Job: carry an encoder's glass code disc and a small magnet on the rear end of a motor shaft, up to 5000 rpm.

Datum is the shaft's shoulder, where your part seats. The stub beyond it is 5.99 across and 8 long, with a flat 2.5 from the axis between 2 and 8 mm. The disc is 26 x 11.6 x 1; its front face must lie at 11.6 mm, and it is trued sideways by up to 0.1 mm before its glue cures. The magnet, 8 across and 2 thick, is magnetised across its diameter and read from behind; its rear face belongs at 12.6 mm. Its field must not drain into the part.

After assembly a reading head slides in sideways, with a slot 14.2 wide passing round your part. Nothing may stand out into it. The part must come off again for service. We build 20,000 a year.

Everything that matters is concentric, so the hub is turned and reamed in one chucking. Free-cutting brass suits that, and it is not magnetic, so it leaves the magnet's field alone.

- The body is 13.5 across, which leaves 0.35 mm each side in the head's slot.
- The disc rests on a shoulder at 11.6 mm, 1.05 wide. The nose through it is 11.4 across, which gives the 0.1 mm each way for truing.
- The magnet lies in a seat 8.1 across and 2 deep, flush with the nose. The shaft's steel end stays 2.6 mm away from it.
- An M3 set screw at 4.5 mm bears on the flat and can be undone. A 4 mm screw ends 6.5 from the axis, inside the 6.75 radius.

The 6 mm bore has a chamfer at its mouth to clear the shaft's corner.

The part in build123d (millimetres):

```python
"""Encoder hub."""

from build123d import *

HUB_D, HUB_L, HUB_BORE, HUB_NOSE_D, HUB_NOSE_L, HUB_SCREW_Z = 13.5, 11.6, 6, 11.4, 1, 4.5  # the nose leaves the disc 0.1 each way to be trued
SET_SCREW_D = 3
COUNT_MAGNET_T = 2
MAGNET_SEAT = 8.1
MAGNET_SEAT_Z = HUB_L + HUB_NOSE_L - COUNT_MAGNET_T
ON_FLOOR = (Align.CENTER, Align.CENTER, Align.MIN)


def outline(points, radius=0, plane=Plane.XY):
    with BuildSketch(plane) as sketch:
        clockwise = sum(a[0] * b[1] - a[1] * b[0] for a, b in zip(points, [*points[1:], points[0]])) < 0
        Polygon(*(points[::-1] if clockwise else points), align=None)
        if radius:
            fillet(sketch.vertices(), radius)
    return sketch.sketch


def half_section(points, radius=0):
    """A profile of (radius, z) to revolve."""
    return outline(points, radius, Plane.XZ)


HUB_OUTSIDE = [(HUB_NOSE_D / 2 - 0.3, HUB_L + HUB_NOSE_L), (HUB_NOSE_D / 2, HUB_L + HUB_NOSE_L - 0.3), (HUB_NOSE_D / 2, HUB_L), (HUB_D / 2, HUB_L), (HUB_D / 2, 0)]

with BuildPart() as hub:
    revolve(half_section([*HUB_OUTSIDE[::-1], (MAGNET_SEAT / 2, HUB_L + HUB_NOSE_L), (MAGNET_SEAT / 2, MAGNET_SEAT_Z), (HUB_BORE / 2, MAGNET_SEAT_Z), (HUB_BORE / 2, 0.4), (HUB_BORE / 2 + 0.4, 0)]))
    with Locations(Location((0, 0, HUB_SCREW_Z), (-90, 0, 0))):
        Cylinder(SET_SCREW_D / 2, HUB_D, align=ON_FLOOR, mode=Mode.SUBTRACT)

result = hub.part
```
